Behind a flap in its left skirt, an electric van has its charging socket. The flap lies flush in an opening 347 mm long and 243 high with 8 mm corners, in sheet 2 thick, and swings outward by 99 degrees on an upright pin that stands 18 behind the opening's front edge and 12 inside the sheet's inner face. A thin steel hinge leaf will be joined to its back, and a magnetic push-to-open catch holds its free end. Drivers' gloves, rain, salt and stones all touch it, and 300 a year are needed.

Steel is the simple choice here: the magnetic catch holds it directly, and the steel hinge leaf can be spot welded on. I cut the flap by laser from 2 mm DC01, the skirt's own thickness, so both faces lie flush.

The gap decides the size. The flap's front edge lies ahead of the pin, so it swings inward past the opening's edge. With a gap of 3 mm, its outer corner runs on a radius of 20.5 mm and passes the sheet with 1.1 to spare. With 1.5 mm it would touch. An even gap of 3 all round gives 341 x 237, with corners of 5 that follow the opening's.

The plate stays flat, without folds or holes. Its cut edges are broken by 0.3, for hands and so that paint holds on them, and it is coated after the leaf is welded on.

The part in CadQuery (millimetres):

```python
"""Charge hatch."""

import cadquery as cq

EDGE_BREAK = 0.3
SKIRT_T = 2
HATCH_Y, HATCH_Z, HATCH_GAP = (848, 1195), (400, 643), 3


def extent(span):
    return span[1] - span[0]


size = (extent(HATCH_Y) - 2 * HATCH_GAP, extent(HATCH_Z) - 2 * HATCH_GAP)

result = (
    cq.Workplane("XY")
    .box(*size, SKIRT_T, centered=(True, True, False))
    .edges("|Z")
    .fillet(8 - HATCH_GAP)
    .faces("|Z")
    .edges()
    .chamfer(EDGE_BREAK)
)
```
